Each foot of a walking and flying robot has a ducted fan in its middle, and the outer side of the foot needs a member that joins ankle pivot, fan, toe and heel; four a year are needed, for indoor use. With the origin on the floor under the ankle, forward negative, the pivot is at (0, 100) mm, where a 10 mm bush passes through and a 40 mm boss is held by four 2.2 mm screws on a 22 mm square. The fan's collar takes 2.9 mm screws at (±29, 72) and (±29, 82), the toe at (-97, 24) and (-86, 24), the heel at (97, 24) and (86, 24), and the instep at (-69, 49) and (-50, 68); toe and heel offer ledges 17 mm above the floor, from 81 to about 100 mm out, and the pivot may carry the full 180 N when the robot rolls onto this edge.

All the joints lie in one upright plane, and the load runs from a high pivot down to two ledges. That calls for a flat arch, routed from 4 mm phenolic laminate without tooling.

Its feet stand on the ledges, so the weight goes down by contact and not through the screws. The underside is an arc from 82 mm out, at the ledges, to 68 mm high in the middle, which opens the side of the foot below the fan. The top is rounded about the pivot at a 20 mm radius and leaves about 15 mm above the 10 mm bush hole.

Taken as a simple beam, each ledge carries 90 N. In the limb 55 mm from the middle, 35 mm from the ledge's centre, the section is about 18 mm deep: 90 × 35 / (4 × 18² / 6) = 15 MPa, which is low for this laminate. The instep holes are repeated at the heel end, so one cutting file serves the left and right foot.

The part in OpenSCAD (millimetres):

```openscad
// Outer arch.

$fn = 96;
eps = 0.01;

ANKLE_Z = 100;
ST29_CLEAR = 3.2;
ST22_CLEAR = 2.5;
LEAD_IN = 0.4;
BUSH_D = 10;

function four(x, y) = [for (i = [-1, 1], j = [-1, 1]) [i * x, j * y]];
function flipped(points) = [for (p = points) [-p[0], p[1]]];

ENCODER_SCREWS = four(11, 11);
ARCH_T = 4;
ARCH_TOP_R = 20;
ARCH_END = 104;
ARCH_FOOT_Z = 17;
ARCH_SPAN = 82;
ARCH_RISE = 68;
ARCH_CORNER_R = 5;
CLAMP_SCREWS = [for (j = [-1, 1], z = [72, 82]) [j * 29, z]];
TOE_SCREWS = [[-97, 24], [-86, 24]];
INSTEP_SCREWS = [[-69, 49], [-50, 68]];
HEEL_SCREWS = flipped(TOE_SCREWS);

module holes(d, z0, z1, at = [[0, 0]]) {
    for (p = at)
        translate([p[0], p[1], z0 - eps])
            cylinder(d = d, h = z1 - z0 + 2 * eps);
}

// Chamfers the mouth at z of a hole that opens upward.
module lead_in(d, z) {
    translate([0, 0, z - LEAD_IN])
        cylinder(r1 = d / 2, r2 = d / 2 + LEAD_IN + eps, h = LEAD_IN + eps);
}

module bearing_seat(d, t) {
    holes(d, 0, t);
    lead_in(d, t);
}

module arch_outline() {
    peak = ANKLE_Z + ARCH_TOP_R * sqrt(2);
    fall = ARCH_END - 3;
    slope = fall / ARCH_END;
    corner_x = ARCH_END - ARCH_CORNER_R;

    // Height of the centre, at x, of a circle that touches the sloping edge from below
    function under_slope(x, r) = peak - slope * x - r * sqrt(1 + slope * slope);

    radius = (pow(ARCH_SPAN, 2) + pow(ARCH_RISE - ARCH_FOOT_Z, 2)) / (2 * (ARCH_RISE - ARCH_FOOT_Z));

    difference() {
        hull() {
            translate([0, under_slope(0, ARCH_TOP_R)])
                circle(ARCH_TOP_R, $fn = 192);
            for (x = [-corner_x, corner_x], y = [ARCH_FOOT_Z + ARCH_CORNER_R, under_slope(corner_x, ARCH_CORNER_R)])
                translate([x, y])
                    circle(ARCH_CORNER_R);
        }
        translate([0, ARCH_RISE - radius])
            circle(radius, $fn = 360);
    }
}

// x fore and aft, y up from the floor. One shape for the left and the right foot.
module foot_arch() {
    difference() {
        linear_extrude(ARCH_T)
            arch_outline();
        holes(ST29_CLEAR, 0, ARCH_T,
              concat(CLAMP_SCREWS, TOE_SCREWS, HEEL_SCREWS, INSTEP_SCREWS, flipped(INSTEP_SCREWS)));
    }
}

difference() {
    foot_arch();
    translate([0, ANKLE_Z, 0]) {
        holes(ST22_CLEAR, 0, ARCH_T, ENCODER_SCREWS);
        bearing_seat(BUSH_D, ARCH_T);
    }
}
```
